This is the front half of a toy grabber's closed-loop handle, for a child's palm behind and three fingers inside, 50 mm across. Measure from the middle of the collar's mouth: x rearward, y across the loop, z from the joint.

- Tube: 22 × 12 mm, 4 mm corners, ends at x = 30.5; 5.5 mm hole at x = 15.
- Pull rod: 2 mm, at y = 4.5, z = 0.
- Trigger: x = 61 to 86, y = −34.2 to 26.2, 12 mm thick. It slides back 12.5 mm, plus 2 mm spare. Its 2.5 mm thick tabs start at x = 58.5 and reach y = 34 and −41.5. Inside the loop they run on to x = 98 at y = 28.6 to 34, and to x = 108.5 at y = −41.5 to −37, where teeth work the click spring.
- Click spring: 5 mm thick, with 2.25 mm eyes at (123.8, −31.5) and (123.8, −20.5).
- Back half: 2.6 mm screws arrive at (15, 0), (52.5, 30.5), (52.5, −38), (108.2, 21) and (112, −16).

The palm pushes forward with up to 150 N, which the tube's end returns. Indoor use; 200,000 a year.

A child squeezes this part all day, so it wants a tough, smooth skin: ABS, injection moulded as an open half shell with 1.7 mm walls. The palm bar's rear edge is rounded broadly, at 5.5 mm.

The window is 57.5 × 61 mm, which leaves the trigger 0.3 mm at each end. Its tabs run in slots that are 2.9 mm wide across both halves. Ribs at x = 58.5 stop the return, and the slots end at x = 100.5, where the trigger's rear face comes after the spare travel. The tabs' long ends lie beyond the window's walls, where the hollow lets them slide on to x = 112.5 and 123.

A shoulder at x = 30.6 takes the tube's thrust, and two ribs carry it on into the loop. The collar stands 0.2 mm back from the joint, so its screw can pull the shells onto the tube's corners. The screw's boss passes through the tube's hole.

Two 2 mm pegs on wider bases carry the click spring. All five screws thread into bosses here, so no screw head shows on this face.

The model, in CadQuery:

```python
"""Handle front."""

from math import copysign, radians, sin, sqrt, tan
import cadquery as cq

DRAFT = 1.5
RIB_DRAFT = 0.5
LEAD_ANGLE = 20
WALL, RIB, TIE = 1.7, 1, 2.6
RUN, FLOAT = 0.2, 0.3  # play of guided and of free moulded faces
BREAK = 0.5  # radius of a broken edge
BODY_SCREW = {"d": 2.6, "pilot": 2.05}
SPIGOT, LEAD_IN = 1.2, 0.3
SHAFT_SPIGOT = 3  # thread bosses inside the shaft reach this far past the middle, less the clamp's gap; the seat bosses stop short of it, clear of the rod
NECK_SCREW = (53, 0)
STROKE, OVERTRAVEL = 12.5, 2  # until the grabber's jaws meet, and spare for play and the rod's cut length
ROD_Y = 4.5
ROD_GUIDE = 2.4
ROD_GUIDE_MOUTH = 3.4
SHAFT_WIDE, SHAFT_THICK, SHAFT_CORNER = 22, 12, 4
SHAFT_LONG = 258
SHAFT_PLAY = 0.2
SHAFT_END_PLAY = 0.1
NECK_HOLE_AT = 7.5
COLLAR_HOLE_AT = 15.5
CRADLE_THICK, CRADLE_GAP = 1.4, 9
CLAMP_GAP, CRUSH = 0.4, 0.04  # draw that is left for a thin shaft, and the lands' bite as drawn
COLLAR_SPLIT = 43
HANDLE_X, HANDLE_HALF, HANDLE_EDGE, COLLAR_HALF = 273, 10, 2.2, 15
COLLAR_BAND, COLLAR_BAND_WIDE, COLLAR_BAND_HIGH = 23, 2.5, 0.4
LOOP_TOP, LOOP_BOTTOM, HEEL = 36, -43.5, 129.5
PALM, PALM_EDGE = [(112.5, 27, 5), (115.5, 9, 40), (HEEL, -14.5, 30)], 5.5
HANDLE_OUTLINE = [(-5, COLLAR_HALF, 0), (38, COLLAR_HALF, 1.5), (49.5, LOOP_TOP, 3), (130.5, LOOP_TOP, 2.5), *PALM,
                  (129, LOOP_BOTTOM, 8), (48, LOOP_BOTTOM, 3), (33.5, -COLLAR_HALF, 1.5), (-5, -COLLAR_HALF, 0)]
WINDOW_FRONT, WINDOW_BACK, WINDOW_TOP, WINDOW_BOTTOM = 45.5, 103, 26.5, -34.5
WINDOW = [(WINDOW_FRONT, 11.5, 12), (54.5, WINDOW_TOP, 5), (WINDOW_BACK, WINDOW_TOP, 4), (WINDOW_BACK, WINDOW_BOTTOM, 6), (55.5, WINDOW_BOTTOM, 5), (WINDOW_FRONT, -16.5, 12)]
STUDS_X, STUD_PITCH, STUD_GRID, STUD_D, STUD_HIGH = 13.5, 4.5, (3, 5), 2.5, 0.5
SLOT_FRONT, SLOT_HIGH = 58.5, 2.9
CORNER_SCREWS, PALM_SCREWS = [(52.5, y) for y in (30.5, -38)], [(108.2, 21), (112, -16)]
COLLAR_CRADLE, PALM_RIBS, TIE_LONG, TIE_ANGLES = 28, [PALM_SCREWS[1][1] + 14 * k for k in range(3)], 14, (120, 60, 0)
TRIGGER_X = 86
CLICK_X = 106.5
TONGUE_Y = -35.6
TONGUE_LONG = 15.5
TONGUE_HIGH = 5
TONGUE_PEGS = [(1.8, y) for y in (4.1, 15.1)]
PEG_D = 2
PEG_BASE_D = 3.6
SHAFT_X = NECK_SCREW[0] - NECK_HOLE_AT
COLLAR_SCREW = (SHAFT_X + SHAFT_LONG - COLLAR_HOLE_AT - HANDLE_X, 0)
TONGUE_X = CLICK_X + TONGUE_LONG


def neighbours(corners):
    """Each corner between the one before and the one after it."""
    return zip(corners[-1:] + corners[:-1], corners, corners[1:] + corners[:1])


def outline(corners, plane="XY", origin=(0, 0, 0)):
    """A closed wire through corners (x, y, radius)."""
    path = cq.Workplane(plane, origin=origin)
    for i, (before, corner, after) in enumerate(neighbours(corners)):
        point, radius = cq.Vector(*corner[:2]), corner[2]
        back = (cq.Vector(*before[:2]) - point).normalized()
        ahead = (cq.Vector(*after[:2]) - point).normalized()
        half = back.getAngle(ahead) / 2
        start = point + back * (radius / tan(half))
        path = path.lineTo(start.x, start.y) if i else path.moveTo(start.x, start.y)
        if radius:
            middle = point + (back + ahead).normalized() * (radius / sin(half) - radius)
            end = point + ahead * (radius / tan(half))
            path = path.threePointArc((middle.x, middle.y), (end.x, end.y))
    return path.close().val()


def shrunk(corners, by):
    """The corners of an outline whose sides all move inward."""
    area = sum(a[0] * b[1] - b[0] * a[1] for a, b in zip(corners, corners[1:] + corners[:1]))
    way = copysign(1, area)
    moved = []
    for before, corner, after in neighbours(corners):
        point, radius = cq.Vector(*corner[:2]), corner[2]
        u = (point - cq.Vector(*before[:2])).normalized()
        v = (cq.Vector(*after[:2]) - point).normalized()
        point = point + cq.Vector(0, 0, way).cross(u + v) * (by / (1 + u.dot(v)))
        if radius:
            radius -= copysign(1, way * u.cross(v).z) * by
        moved.append((point.x, point.y, radius))
    return moved


def strip(x0, x1, y0, y1):
    return [(x0, y0, 0), (x1, y0, 0), (x1, y1, 0), (x0, y1, 0)]


def drafted(corners, z0, z1, angle=DRAFT):
    """A prism on the outline at z0 that narrows by the angle toward z1."""
    end = shrunk(corners, abs(z1 - z0) * tan(radians(angle)))
    wires = [outline(corners, origin=(0, 0, z0)), outline(end, origin=(0, 0, z1))]
    return cq.Workplane(obj=cq.Solid.makeLoft(wires, True))


def rib(corners, tip, root):
    """A rib that thickens from its tip toward the wall that carries it."""
    return drafted(corners, tip, root, -RIB_DRAFT)


def turned(*profile):
    """A round body on the z axis through (radius, z)."""
    points = [(0, profile[0][1]), *profile, (0, profile[-1][1])]
    return cq.Workplane("XZ").polyline(points).close().revolve(360, (0, 0, 0), (0, 1, 0))


def placed(body, places):
    return cq.Workplane().pushPoints(places).eachpoint(lambda at: body.val().moved(at), True)


def lean(height):
    return abs(height) * tan(radians(RIB_DRAFT))


def post(d, tip, root, lead=LEAD_IN):
    """A drafted post, d across at its chamfered tip."""
    nose = [(d / 2 - lead, tip), (d / 2, tip + lead)] if lead else [(d / 2, tip)]
    return turned(*nose, (d / 2 + lean(root - tip), root))


def pilot_boss(screw, top, spigot=SPIGOT):
    """The boss that takes a screw's thread; its tip stands past the parting and locates the other shell."""
    r, root = screw["d"], top - WALL / 2
    return turned((r - LEAD_IN, -spigot), (r, LEAD_IN - spigot), (r, 0), (r + lean(root), root))


def pilot_hole(screw, top, spigot=SPIGOT):
    r, floor = screw["pilot"] / 2, top - WALL
    return turned((r + LEAD_IN, -spigot), (r, LEAD_IN - spigot), (r - lean(floor + spigot), floor))


def shaft_socket(x0, x1):
    """The shaft's room in a mouth and a cradle; a land at 45 degrees stands across each corner."""
    lands = (SHAFT_WIDE + SHAFT_THICK - 4 * SHAFT_CORNER) / sqrt(2) + 2 * (SHAFT_CORNER - CRUSH)
    square = cq.Workplane("YZ", origin=(x0, 0, 0)).rect(lands, lands).extrude(x1 - x0).rotate((0, 0, 0), (1, 0, 0), 45)
    return (
        cq.Workplane("YZ", origin=(x0, 0, 0))
        .rect(SHAFT_WIDE + 2 * SHAFT_PLAY, SHAFT_THICK + 2 * SHAFT_PLAY)
        .extrude(x1 - x0)
        .edges("|X")
        .fillet(SHAFT_CORNER + SHAFT_PLAY)
        .intersect(square)
    )


def clamp_split(x0, x1):
    """One shell's half of a clamp's gap."""
    return (
        cq.Workplane(origin=(x0, LOOP_BOTTOM, -CLAMP_GAP / 2))
        .box(x1 - x0, LOOP_TOP - LOOP_BOTTOM, CLAMP_GAP, centered=False)
    )


def rod_guide(x0, x1):
    """A notch whose sloping sides lead the rod in."""
    mouth, high = ROD_GUIDE_MOUTH / 2, ROD_GUIDE / 2
    return (
        cq.Workplane("YZ", origin=(x0, 0, 0))
        .polyline([(ROD_Y - mouth, 0), (ROD_Y + mouth, 0), (ROD_Y + mouth - high, high), (ROD_Y - mouth + high, high)])
        .close()
        .extrude(x1 - x0)
    )


def tie(at, angle, long, wide, top):
    """A rib through a boss, which joins it to the walls on either side."""
    bar = rib(strip(-long / 2, long / 2, -wide / 2, wide / 2), 0, top)
    return bar.rotate((0, 0, 0), (0, 0, 1), angle).translate((*at, 0))


def cradle(x, half_wide, top):
    """Two ribs on which the corners of the shaft lie."""
    return [rib(strip(x - CRADLE_THICK / 2, x + CRADLE_THICK / 2, side * CRADLE_GAP / 2, side * half_wide), 0, top) for side in (1, -1)]


def head_loft(rows):
    """A half body through rows; its sides lean in by the draft."""
    wires = []
    for x, wide, high, radius in rows:
        top = wide - high * tan(radians(DRAFT))
        wires.append(outline([(-wide, 0, 0), (wide, 0, 0), (top, high, radius), (-top, high, radius)], "YZ", (x, 0, 0)))
    return cq.Workplane(obj=cq.Solid.makeLoft(wires, True))


def band(x, section, wide, high):
    """A raised band round a half body of that section."""
    steps = [(-wide / 2, -RUN), (high - wide / 2, high), (wide / 2 - high, high), (wide / 2, -RUN)]
    return head_loft([(x + along, *(size + out for size in section)) for along, out in steps])


def handle_body(inset):
    """The loop and its collar, inset from the outside."""
    high = HANDLE_HALF - inset
    loop = (
        drafted(shrunk(HANDLE_OUTLINE, inset), 0, high)
        .cut(drafted(shrunk(WINDOW, -inset), 0, high, -DRAFT))
        .faces(">Z")
        .edges()
        .fillet(HANDLE_EDGE - inset)
    )
    # the palm lies on a wider blend, which runs out under the horn and at the heel
    palm = [(-HEEL, HEEL, 0), (2 * HEEL, HEEL, 0), (2 * HEEL, PALM[0][1], 0), *PALM, (HEEL, -HEEL, 0), (-HEEL, -HEEL, 0)]
    palm = [(x + FLOAT, y, radius) for x, y, radius in palm]
    blend = drafted(shrunk(palm, inset), -1, high + FLOAT).faces(">Z").edges().fillet(PALM_EDGE - inset)
    return loop.intersect(drafted(strip(inset, 2 * HEEL, -HEEL, HEEL), 0, 2 * HANDLE_HALF)).intersect(blend)


def handle_skin():
    stud = turned((STUD_D / 2, HANDLE_HALF), (STUD_D / 2 - STUD_HIGH, HANDLE_HALF + STUD_HIGH))
    studs = (
        cq.Workplane(origin=(STUDS_X, 0, 0))
        .rarray(STUD_PITCH, STUD_PITCH, *STUD_GRID)
        .eachpoint(lambda at: stud.val().moved(at), True)
    )
    return (
        handle_body(0)
        .union(band(COLLAR_BAND, (COLLAR_HALF, HANDLE_HALF, HANDLE_EDGE), COLLAR_BAND_WIDE, COLLAR_BAND_HIGH))
        .union(studs)
    )


stop, top = COLLAR_SCREW[0] + COLLAR_HOLE_AT + SHAFT_END_PLAY, HANDLE_HALF
pegs = [(TONGUE_X + x, TONGUE_Y + y) for x, y in TONGUE_PEGS]

ribs = [rib(strip(stop, stop + WALL, -COLLAR_HALF, COLLAR_HALF), 0, top)]
ribs += cradle(COLLAR_CRADLE, COLLAR_HALF, top)
# Two ribs carry the shaft's thrust and bending on into the loop
ribs += [rib(strip(stop + 1, WINDOW_FRONT, side * (SHAFT_WIDE / 2 - RIB), side * SHAFT_WIDE / 2), 0, top) for side in (1, -1)]
# The trigger's tabs return against these ribs
ribs += [rib(strip(SLOT_FRONT - WALL, SLOT_FRONT, *bar), 0, top) for bar in ((WINDOW_TOP, LOOP_TOP), (WINDOW_BOTTOM, LOOP_BOTTOM))]
ribs += [rib(strip(WINDOW_BACK, HEEL, y - RIB / 2, y + RIB / 2), 0, top) for y in PALM_RIBS]
ribs += [tie(at, angle, TIE_LONG, TIE, top) for at, angle in zip(CORNER_SCREWS + PALM_SCREWS[:1], TIE_ANGLES)]
room = handle_body(WALL)
for wall in ribs:
    room = room.cut(wall)

shell = (
    handle_skin()
    .cut(room)
    .cut(shaft_socket(-1, stop - SHAFT_END_PLAY))
    .cut(clamp_split(-1, COLLAR_SPLIT))
    .cut(drafted(strip(stop - 1, stop + BREAK, -SHAFT_WIDE / 2 - 1, SHAFT_WIDE / 2 + 1), 0, WALL, LEAD_ANGLE))  # leads the shaft's end in
    .cut(rod_guide(stop - 1, WINDOW_FRONT + 1))
    # Slots for the trigger's tabs; the grabber's jaws meet before the tabs reach the slots' rear ends
    .cut(drafted(strip(SLOT_FRONT, TRIGGER_X + STROKE + OVERTRAVEL, WINDOW_BOTTOM - 2 * WALL, WINDOW_TOP + 2 * WALL), 0, SLOT_HIGH / 2, RIB_DRAFT))
    .union(placed(post(PEG_BASE_D, TONGUE_HIGH / 2 + RUN / 2, top - WALL / 2, lead=0), pegs))
    .union(placed(post(PEG_D, -TONGUE_HIGH / 2, top - WALL), pegs))
)
for places, spigot in ((CORNER_SCREWS + PALM_SCREWS, SPIGOT), ([COLLAR_SCREW], SHAFT_SPIGOT - CLAMP_GAP)):
    shell = shell.union(placed(pilot_boss(BODY_SCREW, top, spigot), places))
    shell = shell.cut(placed(pilot_hole(BODY_SCREW, top, spigot), places))

result = shell
```
